The wheels of our toy have an open square recess in the middle, and it needs a cover that looks finished and that a child can push in and pull out. Four per toy, 400,000 a year.

With the wheel's flat face as datum, the recess is 20 mm square with 1 mm corner radii and 5.5 mm deep. In the middle of each side stands a 3 mm wide rib, 18.8 mm from the one opposite. Guide ribs 6.5 mm to either side of it stand 19.0 mm apart. A round hub, 12 mm across, rises in the centre to 1.3 mm below the face and must stay free.

There is no working load beyond knocks and small fingers. It must not fall out as the wheel rolls, and it has no sharp edges.

The recess measures 27.5 mm across its rounded corners, so a round cap of 28 mm just hides it. The cap stands 9.3 mm high with a slightly domed top, which gives fingers a side to pull on. Its upper edge is rounded by 1.2 mm. Pulled out, the cap is 14.5 mm long with its plug, so it fits whole into the 31.7 mm small-parts cylinder and can choke a small child. The toy must not be sold for children under three, and its pack must carry the small-parts warning.

A square plug reaches 5.2 mm into the recess, 0.3 mm short of the floor, so the rim seats on the wheel's face. Lands in the middle of its sides measure 19.0 mm against ribs at 18.8 mm, and that 0.2 mm holds the cap. The plug is hollow, about 15.8 mm square inside, and passes over the 12 mm hub.

ABS takes a bright colour and a clean surface. The hollow runs on up into the cap, and four pockets core out the space between plug and rim. Left solid, the plug's four corners would run into the rim as lumps 3.1 mm thick, twice the 1.5 mm walls, and these would sink the visible top. So each corner has a slot, 2 mm wide at the plug's tip and cored with the hollow from there up to the hollow's roof. Below the rim's edge the plug's corner, which would reach only 12.7 mm from the axis, is cut off square, so that no thin skin or sharp edge is left there. Inside the cap the slot stops 12.5 mm from the axis and leaves the rim its 1.5 mm wall. That leaves the corners about 2 mm at the thickest, less than the 2.3 mm in the middle of the top, and the lands in the middle of the sides still grip. Eight shallow dimples and two fine rings decorate it. The mould pulls straight and parts at the rim.

The part in CadQuery (millimetres):

```python
"""Hub cap. The rim's edge lies at z = 0, on the wheel's face."""

from math import radians, sqrt, tan
import cadquery as cq

WALL = 1.5
DRAFT = 0.6  # long cores and square sides
FREE_DRAFT = 1.0  # faces that fit nothing
LEAD = 0.4  # lead-in of sockets, plugs and hubs
SQUARE = 19
CORNER = 1.5
SOCKET_CORNER = 0.6
RECESS_DEPTH = 5.5
SPIGOT, SPIGOT_BORE, SPIGOT_LAND, SPIGOT_SEAT = 18.8, 15.8, 3, 2.9  # a drafted square whose lands fit a recess
CAP_D, CAP_SIDE, CAP_DOME, CAP_EDGE = 28, 8.2, 1.1, 1.2
CAP_RINGS, DIMPLES, DIMPLE_CIRCLE, DIMPLE_D, DIMPLE_DEPTH = (5.2, 12.2), 8, 9, 3.4, 0.8
CORE_SLOT, CORE_SLOT_FROM, CORNER_CUT = 2, 9, 4  # slots core the plug's corners, which would sink the top; they start inside the hollow


def slope(height, angle=FREE_DRAFT):
    return height * tan(radians(angle))


def tapered_square(size, corner, height):
    sketch = cq.Sketch().rect(size, size).vertices().fillet(corner)
    return cq.Workplane("XY").placeSketch(sketch).extrude(height, taper=DRAFT)


def lands(length, seat, lead, across=SQUARE):
    """A land on each of four sides, for the ribs of a recess: drafted, then parallel over the seat, then a lead-in."""
    out, root, free = across / 2, SQUARE / 2 - 0.6, length - seat - lead
    section = [(root, 0), (out + slope(free, DRAFT), 0), (out, free), (out, length - lead), (root, length)]
    land = cq.Workplane("XZ").polyline(section).close().extrude(SPIGOT_LAND / 2, both=True)
    return [land.rotate((0, 0, 0), (0, 0, 1), 90 * k) for k in range(4)]


def spigot(length):
    """A square that hangs below z = 0 and fits a recess."""
    part = tapered_square(SPIGOT, CORNER, length).faces(">Z").chamfer(LEAD)
    for land in lands(length - 0.2, SPIGOT_SEAT, 0.8):
        part = part.union(land)
    return part.rotate((0, 0, 0), (1, 0, 0), 180)


r, top = CAP_D / 2, CAP_SIDE + CAP_DOME
inside, plug_length = CAP_SIDE - WALL + 0.3, RECESS_DEPTH - 0.3
dome_r = (r**2 + CAP_DOME**2) / (2 * CAP_DOME)
dimple_r = ((DIMPLE_D / 2) ** 2 + DIMPLE_DEPTH**2) / (2 * DIMPLE_DEPTH)


def dome(x):
    return top - dome_r + sqrt(dome_r**2 - x**2)


plug = spigot(plug_length)
corner_cut = tapered_square(CORNER_CUT, 0.3, plug_length + 1)
for x in (-SQUARE / 2, SQUARE / 2):
    for y in (-SQUARE / 2, SQUARE / 2):
        plug = plug.cut(corner_cut.translate((x, y, -plug_length)))  # leaves no skin or sharp edge beside a slot

edge = (r - slope(CAP_SIDE), CAP_SIDE)
arc_r = (edge[0] ** 2 + CAP_DOME**2) / (2 * CAP_DOME)
arc_middle = (edge[0] / 2, top - arc_r + sqrt(arc_r**2 - (edge[0] / 2) ** 2))
cap = (
    cq.Workplane("XZ")
    .moveTo(0, 0)
    .lineTo(r, 0)
    .lineTo(*edge)
    .threePointArc(arc_middle, (0, top))
    .close()
    .revolve(360, (0, 0), (0, 1))
    .edges(cq.selectors.RadiusNthSelector(0))
    .fillet(CAP_EDGE)
)

rings = (
    cq.Workplane("XZ")
    .pushPoints([(x, dome(x) + 0.15) for x in CAP_RINGS])
    .circle(0.45)
    .revolve(360, (0, 0), (0, 1))
)
dimples = (
    cq.Workplane("XY", origin=(0, 0, dome(DIMPLE_CIRCLE) + dimple_r - DIMPLE_DEPTH))
    .polarArray(DIMPLE_CIRCLE, 0, 360, DIMPLES)
    .sphere(dimple_r)
)
cap = cap.cut(rings).cut(dimples).union(plug)

bore = tapered_square(SPIGOT_BORE, SOCKET_CORNER, plug_length + inside).translate((0, 0, -plug_length))
slots = (
    cq.Workplane("XY", origin=(0, 0, -plug_length))
    .polarArray((CORE_SLOT_FROM + r - WALL) / 2, 45, 360, 4)
    .rect(r - WALL - CORE_SLOT_FROM, CORE_SLOT)
    .extrude(plug_length + inside, taper=DRAFT)
)
cap = cap.cut(bore).cut(slots)

# pockets between the rim and the square
flat = (SQUARE + 0.2) / 2
half = sqrt((r - WALL) ** 2 - flat**2)
segment = (
    cq.Sketch()
    .segment((flat, half), (flat, -half))
    .arc((flat, -half), (r - WALL, 0), (flat, half))
    .assemble()
    .vertices()
    .fillet(0.6)
)
pocket = cq.Workplane("XY").placeSketch(segment).extrude(inside, taper=DRAFT)
for k in range(4):
    cap = cap.cut(pocket.rotate((0, 0, 0), (0, 0, 1), 90 * k))

result = cap
```
